- Carries everything in a mains power supply module 73.5 wide (x), 40 high (z) and 265 mm long (y). Datum: front lower left corner. A separate cover closes the top and most of the right side.
- Cover screws, M3 countersunk: top at x 5, y 5, 73.5 and 166; right side at y 63.8, z 18.6.
- Circuit board, underside at z 8: screws at (37, 64.5), (66.3, 146), (13.2, 251) and (66.3, 256).
- Fan 40 x 40 x 56 behind the front, axis at x 52, z 20; 4 mm screws on a 32 mm square.
- Inlet body 19 x 27.5, centred at x 18.5, z 23.3, fitted from above; lamp 4.4 across at z 4.2 below it.
- Earth screw M4 at (14, 22). Rear grille screw: left side, y 260, z 19.2.
- Latch spring: left side, rivets at y 55 and 63, z 20; 16 wide, it runs out through the front and swings 4.9 inward there, up to the inlet's flange; its catch passes out at y 5.4 to 17.
- Handle 33.1 wide at its pivots, centred at x 52, y −7.2, z 20; pulled forward with 100 N.
- 100,000 a year.

One blank can carry all these interfaces, so the base is galvanised steel, 1 mm thick, from a progressive die. Floor and left wall run the full length. A short right wall ends at y = 70, and the front panel is folded from it.

A 40 mm fan can't stand between two sheets in a 40 mm body, so the floor has a window for its flanges. The inlet's slot is open at the top. The two handle ears are turned out of the fan opening, with inner faces 33.6 mm apart.

Collars 1.1 mm deep below the sheet give M3 screws about four turns. Countersinks keep heads and rivets flush with the outside.

Each ear takes 50 N. The left one pulls on a web only 5.3 mm wide beside the inlet. That web would yield if it stood alone; the fan frame and the panel's foot help it, so the pull has to be tested.

The part in FreeCAD (millimetres):

```python
"""Base."""

from math import radians, tan
import FreeCAD as App
import Part
from FreeCAD import Vector

W, H, L = 73.5, 40, 265
T, R = 1, 0.8  # sheet and its inside bend radius
MID, BEND, SLIT, BUTT = T / 2, T + R, 1, T + 0.1
CSK_HOLE = 3.6
CSK_DEPTH = 0.6
M3 = 3
COLLAR_H = 1.1
TOP_SCREW_X, TOP_SCREW_Y, TAB_W, TAB_END = 5, (5, 73.5, 166), 10, 3.6
SIDE_SCREW = (63.8, 18.6)  # y, z
SIDE_HOLES, SIDE_HOLE_D = [(5, 10.5), (5, 24.5)], 2.6
SEAM = [(17, 31.5), (57.4, 18.7)]  # the slanted joint of base and cover
SEAM_END = 70
JOG_Z, JOG_ANGLE, JOG_TOP = 11.7, 30, 23
CORNER_Z = (7.2, 30.5)  # the bend between right wall and front panel
FOOT_X, FOOT_W, FOOT_Z = 26.7, 6.6, T + 0.05  # the panel's tab on the floor
LIP_H, REAR_LIP_H, REAR_LIP_W = 7, 4, 26
GRILLE_FIX = (260, 19.2)  # y, z
CORNER = (66.3, 256)
FAN = 40
FAN_HOLES = 32
FAN_X = 52
FAN_Z = H / 2
FAN_SCREW = 4
WINDOWS, WAIST = [(0, 6), (20.5, 34.3), (50.5, 57.9)], 24.2
OPENING_R, OPENING_H = 19.4, 35.4
EAR_IN = 16.8
EAR_W = 10
PIVOT_Y = -7.2
PIVOT_HOLE = 2.6
LATCH_Z = 20
LEAF_W = 16
LEAF_T = 0.8
LEAF_RIVETS = (55, 63)
CATCH_ROOT = 17
CATCH_FACE = 5.4
CATCH_SLOT = 4
INLET_X, INLET_Z, INLET_FLANGE, INLET_BODY = 18.5, 23.3, (23.6, 31, 4.3), (19, 27.5, 15)
LAMP_Z = 4.2
LAMP_D = 4.4
LATCH_GAP = INLET_X - INLET_FLANGE[0] / 2 - T - LEAF_T  # the leaf's stroke, to the inlet's flange
EARTH = (14, 22)
EARTH_HOLE = 4.8
BOARD_SCREWS = [(37, 64.5), (66.3, 146), (13.2, 251)]
STANDOFF_HOLE = 4.2


def across(y):
    """Sketch plane with x and z as its axes; it extrudes toward the front."""
    return App.Placement(Vector(0, y, 0), App.Rotation(Vector(1, 0, 0), 90))


def along(x):
    """Sketch plane with y and z as its axes; it extrudes toward the right."""
    return App.Placement(Vector(x, 0, 0), App.Rotation(Vector(1, 1, 1), 120))


def level(z):
    """Sketch plane with x and y as its axes; it extrudes upward."""
    return App.Placement(Vector(0, 0, z), App.Rotation())


def rounded(shape, radius, middles):
    """Fillet the edges that have their middles at these points."""
    edges = [min(shape.Edges, key=lambda e: e.CenterOfMass.distanceToPoint(m)) for m in middles]
    return shape.makeFillet(radius, edges)


def prism(points, height):
    """A closed outline, extruded from the XY plane."""
    return Part.Face(Part.makePolygon(points + points[:1])).extrude(Vector(0, 0, height))


def bent(plane, width, points):
    """A strip of sheet, bent along its middle line."""
    points = [Vector(u, v, 0) for u, v in points]
    sides = [Vector(0, 0, 1).cross(b - a).normalize() for a, b in zip(points, points[1:])]
    mitres = [(a + b) * (T / 2 / (1 + a.dot(b))) for a, b in zip(sides[:1] + sides, sides + sides[-1:])]
    outline = [p - m for p, m in zip(points, mitres)] + [p + m for p, m in zip(points, mitres)][::-1]
    strip = prism(outline, width)
    for p, m, a, b in zip(points[1:], mitres[1:], sides, sides[1:]):
        inward = m if a.cross(b).z > 0 else m * -1
        for corner, radius in ((p + inward, R), (p - inward, R + T)):
            strip = rounded(strip, radius, [corner + Vector(0, 0, width / 2)])
    strip.Placement = plane
    return strip


def span(plane, u0, u1, v0, v1):
    """A rectangle of sheet between its limits."""
    sheet = Part.makeBox(u1 - u0, v1 - v0, T, Vector(u0, v0, 0))
    sheet.Placement = plane
    return sheet


def disc(plane, u, v, radius):
    """A round piece of sheet."""
    sheet = Part.makeCylinder(radius, T, Vector(u, v, 0))
    sheet.Placement = plane
    return sheet


def fan_window():
    window = span(level(0), FAN_X - WAIST / 2, FAN_X + WAIST / 2, 0, WINDOWS[-1][1])
    for y0, y1 in WINDOWS:
        window = window.fuse(span(level(0), FAN_X - FAN / 2 - 0.2, W - BEND - 0.1, y0, y1))
    steps = [y for limits in WINDOWS for y in limits][1:-1]
    corners = [Vector(FAN_X + s * WAIST / 2, y, T / 2) for s in (-1, 1) for y in steps]
    return rounded(window.removeSplitter(), 2, corners)


# each screw: a point on the face that it enters, and the direction in which it goes
UP, DOWN, LEFT, RIGHT = Vector(0, 0, 1), Vector(0, 0, -1), Vector(-1, 0, 0), Vector(1, 0, 0)
TOP_SCREWS = [(Vector(TOP_SCREW_X, y, H), DOWN) for y in TOP_SCREW_Y]
COVER_SCREWS = [*TOP_SCREWS, (Vector(W, *SIDE_SCREW), LEFT)]
FOOT_SCREW = (Vector(FOOT_X, TOP_SCREW_Y[0], 0), UP)
GRILLE_SCREW = (Vector(0, *GRILLE_FIX), RIGHT)
CORNER_SCREW = (Vector(*CORNER, 0), UP)
LATCH_RIVETS = [(Vector(0, y, LATCH_Z), RIGHT) for y in LEAF_RIVETS]
BASE_COLLARS = [(p + d * T, d) for p, d in COVER_SCREWS] + [(FOOT_SCREW[0] + UP * FOOT_Z, UP)]
EARTH_STUD, STANDOFFS = (Vector(*EARTH, 0), UP), [(Vector(x, y, 0), UP) for x, y in BOARD_SCREWS]
BASE_SINKS = {CSK_HOLE: [FOOT_SCREW, GRILLE_SCREW, CORNER_SCREW, *LATCH_RIVETS], STANDOFF_HOLE: STANDOFFS, EARTH_HOLE: [EARTH_STUD]}

floor_edge, wall_top, post = W - 4, H - T, INLET_X - INLET_BODY[0] / 2 - 0.1
jog, ear_root = SEAM[1][0] + SLIT, EAR_IN + BEND

# floor, left wall, the lip behind the cover's lower right edge and two lips at the rear
base = bent(across(L - BEND), L - BEND - BUTT, [(MID, wall_top), (MID, MID), (floor_edge, MID)])
base = base.fuse(bent(across(L - 3), L - 3 - SEAM_END - SLIT, [(floor_edge, MID), (W - T - MID, MID), (W - T - MID, LIP_H)]))
for x in (4, W - 4 - REAR_LIP_W):
    base = base.fuse(bent(along(x), REAR_LIP_W, [(L - 3, MID), (L - MID, MID), (L - MID, REAR_LIP_H)]))
base = base.fuse(span(along(0), 0, L, 2.4, wall_top))
for y in TOP_SCREW_Y[1:]:
    base = base.cut(span(along(0), y - TAB_W / 2 - SLIT, y + TAB_W / 2 + SLIT, wall_top - BEND - T, H))
base = base.cut(span(along(0), CATCH_FACE - 0.5, CATCH_ROOT + 1.5, LATCH_Z - CATCH_SLOT / 2, LATCH_Z + CATCH_SLOT / 2))
for y in TOP_SCREW_Y[1:]:
    base = base.fuse(bent(across(y + TAB_W / 2), TAB_W, [(MID, wall_top - 4), (MID, wall_top - MID), (TOP_SCREW_X + TAB_END, wall_top - MID)]))

# short right wall, with a tab that jogs in behind the cover
base = base.fuse(bent(across(SEAM_END), SEAM_END - BEND, [(floor_edge, MID), (W - MID, MID), (W - MID, 5)]))
wall_outline = [(BEND, 4), (SEAM_END, 4), (SEAM_END, JOG_Z - 1.2), (SEAM[1][0], JOG_Z - 1.2), *SEAM[::-1], (BEND, SEAM[0][1])]
right_wall = prism([Vector(u, v, 0) for u, v in wall_outline], T)
right_wall.Placement = along(W - T)
for y, z in SIDE_HOLES:
    right_wall = right_wall.cut(disc(along(W - T), y, z, SIDE_HOLE_D / 2))
base = base.fuse(right_wall)
jog_end = JOG_Z + T / tan(radians(JOG_ANGLE))
base = base.fuse(bent(across(SEAM_END), SEAM_END - jog, [(W - MID, 8), (W - MID, JOG_Z), (W - T - MID, jog_end), (W - T - MID, JOG_TOP)]))

# front panel, folded from the right wall
base = base.fuse(bent(level(CORNER_Z[0]), CORNER_Z[1] - CORNER_Z[0], [(W - MID, 3), (W - MID, MID), (W - 2, MID)]))
panel = span(across(T), BUTT, W - BEND, 0, H)
for limits in [
    (0, post, wall_top - BEND, H),
    (post, 2 * INLET_X - post, INLET_Z - INLET_BODY[1] / 2, H),
    (0, 2 * INLET_X - post + 1, wall_top, H),
    (0, T + LEAF_T + LATCH_GAP, LATCH_Z - LEAF_W / 2 - 0.3, LATCH_Z + LEAF_W / 2 + 0.3),
    (FOOT_X - FOOT_W / 2 - SLIT, FOOT_X + FOOT_W / 2 + SLIT, 0, 2 * T + BEND),
    (0, BEND + 0.4, 0, BEND + 0.4),
]:
    panel = panel.cut(span(across(T), *limits))
opening = disc(across(T), FAN_X, FAN_Z, OPENING_R).common(
    span(across(T), FAN_X - ear_root, FAN_X + ear_root, FAN_Z - OPENING_H / 2, FAN_Z + OPENING_H / 2)
)
panel = panel.cut(opening)
for x in (FAN_X - FAN_HOLES / 2, FAN_X + FAN_HOLES / 2):
    for z in (FAN_Z - FAN_HOLES / 2, FAN_Z + FAN_HOLES / 2):
        panel = panel.cut(disc(across(T), x, z, FAN_SCREW / 2 + 0.1))
lamp = disc(across(T), INLET_X, LAMP_Z, LAMP_D / 2)
base = base.fuse(panel.cut(lamp))
base = base.fuse(bent(along(BUTT), post - BUTT - SLIT, [(MID, wall_top - 4), (MID, wall_top - MID), (TOP_SCREW_Y[0] + TAB_END, wall_top - MID)]))
base = base.fuse(bent(along(FOOT_X - FOOT_W / 2), FOOT_W, [(MID, 5), (MID, FOOT_Z + MID), (TOP_SCREW_Y[0] + TAB_END, FOOT_Z + MID)]))

# handle ears, turned out of the fan opening
for s in (-1, 1):
    x = FAN_X + s * (EAR_IN + MID)
    base = base.fuse(bent(level(FAN_Z - EAR_W / 2), EAR_W, [(x + s * 1.6, MID), (x, MID), (x, -2)]))
    ear = span(along(x - MID), PIVOT_Y - 4.2, -2, FAN_Z - EAR_W / 2, FAN_Z + EAR_W / 2)
    ear = rounded(ear, 4, [Vector(x, PIVOT_Y - 4.2, FAN_Z + side * EAR_W / 2) for side in (-1, 1)])
    pivot = disc(along(x - MID), PIVOT_Y, FAN_Z, PIVOT_HOLE / 2)
    base = base.fuse(ear.cut(pivot))

base = base.cut(fan_window())

# extruded collars for M3, under the faces that their screws enter
for point, direction in BASE_COLLARS:
    base = base.fuse(Part.makeCylinder((M3 + T) / 2, T + COLLAR_H, point, direction))
    base = base.cut(Part.makeCylinder(M3 / 2, T + COLLAR_H, point, direction))

for hole, places in BASE_SINKS.items():
    for point, direction in places:
        base = base.cut(Part.makeCylinder(hole / 2, T, point, direction))
        base = base.cut(Part.makeCone(hole / 2 + CSK_DEPTH, hole / 2, CSK_DEPTH, point, direction))

result = base.removeSplitter()
Part.show(result)
```
